Background: a classroom robot leaves the factory with provision for two rear-looking infrared distance sensors. The part wanted here stands on the base plate and offers one of them a mounting face.

Requirements, measured from the base's top and from the mounting face:
- Base holes: two of 4.5 mm, 48 mm apart, 10.5 mm behind the face.
- Sensor: ears with two 3.2 mm holes 37 mm apart; body 13 mm high, centred on the holes; 44.5 mm wide overall. Its holes lie 37 mm above the base.
- The sensor's plug points downward and needs free space below the body.
- The sensor goes on from the outside, with its nuts behind.
- Withstand a 20 N knock at the top edge.
- Indoor use, 800 pieces a year.

A flat face above a flat foot is one fold, so this is laser-cut 2 mm 5052 bent once.

The upright is 44 mm high: the sensor's body ends 6.5 mm above its holes, and the sheet ends 7 mm above them, so the body is backed to its top. Below the body about 26 mm of flat face is left for the plug. A width of 60 mm leaves 6 mm outside the centre of each foot hole, enough for a nut.

The foot is 17 mm long. At 10.5 mm from the face, an M4 nut's corner still clears the bend, which ends at 4 mm, and the nut sits wholly on the foot. The holes for the sensor are 3.4 mm, so M3 screws pass through to their nuts.

A 20 N knock at the top gives 20 x 44 / 40 = 22 MPa at the bend, far below yield. The outer corners are rounded to 3 mm.

The model, in FreeCAD:

```python
"""Rear ranger bracket."""

import math

import FreeCAD as App
import Part
from FreeCAD import Vector

SHEET = 2
BEND = 2  # inside radius of the bend
CORNER = 3
CLEAR_M3 = 3.4
CLEAR_M4 = 4.5
FOOT, FOOT_HOLE = 17, 10.5  # a bracket's foot and its screws, from the bracket's face
RANGER_HOLES, RANGER_BELOW_TOP = 37, 7
REAR_BRACKET = (60, 44)
REAR_BRACKET_SCREWS = 48
SIDES = (-1, 1)  # right, left


def both(points):
    return [(side * x, y) for x, y in points for side in SIDES]


def angle_section(height, foot, x):
    """A bracket seen along x: its face on y = 0, its foot on z = 0."""
    centre = SHEET + BEND  # of both arcs of the bend, in y and z
    outer = centre - (BEND + SHEET) * math.sqrt(0.5)
    inner = centre - BEND * math.sqrt(0.5)
    face_top = Vector(x, 0, height)
    face_end = Vector(x, 0, centre)
    foot_start = Vector(x, centre, 0)
    foot_end = Vector(x, foot, 0)
    foot_end_inside = Vector(x, foot, SHEET)
    foot_start_inside = Vector(x, centre, SHEET)
    face_end_inside = Vector(x, SHEET, centre)
    face_top_inside = Vector(x, SHEET, height)
    edges = [
        Part.LineSegment(face_top, face_end).toShape(),
        Part.Arc(face_end, Vector(x, outer, outer), foot_start).toShape(),
        Part.LineSegment(foot_start, foot_end).toShape(),
        Part.LineSegment(foot_end, foot_end_inside).toShape(),
        Part.LineSegment(foot_end_inside, foot_start_inside).toShape(),
        Part.Arc(foot_start_inside, Vector(x, inner, inner), face_end_inside).toShape(),
        Part.LineSegment(face_end_inside, face_top_inside).toShape(),
        Part.LineSegment(face_top_inside, face_top).toShape(),
    ]
    return Part.Face(Part.Wire(edges))


width, height = REAR_BRACKET
bracket = angle_section(height, FOOT, -width / 2).extrude(Vector(width, 0, 0))

# the corners are the only edges as short as the sheet is thick
corners = [e for e in bracket.Edges if abs(e.Length - SHEET) < 1e-4]
bracket = bracket.makeFillet(CORNER, corners)

holes = [
    Part.makeCylinder(CLEAR_M4 / 2, SHEET + 2, Vector(x, y, -1))
    for x, y in both([(REAR_BRACKET_SCREWS / 2, FOOT_HOLE)])
]
holes += [
    Part.makeCylinder(CLEAR_M3 / 2, SHEET + 2, Vector(x, -1, z), Vector(0, 1, 0))
    for x, z in both([(RANGER_HOLES / 2, height - RANGER_BELOW_TOP)])
]

result = bracket.cut(holes)
Part.show(result)
```
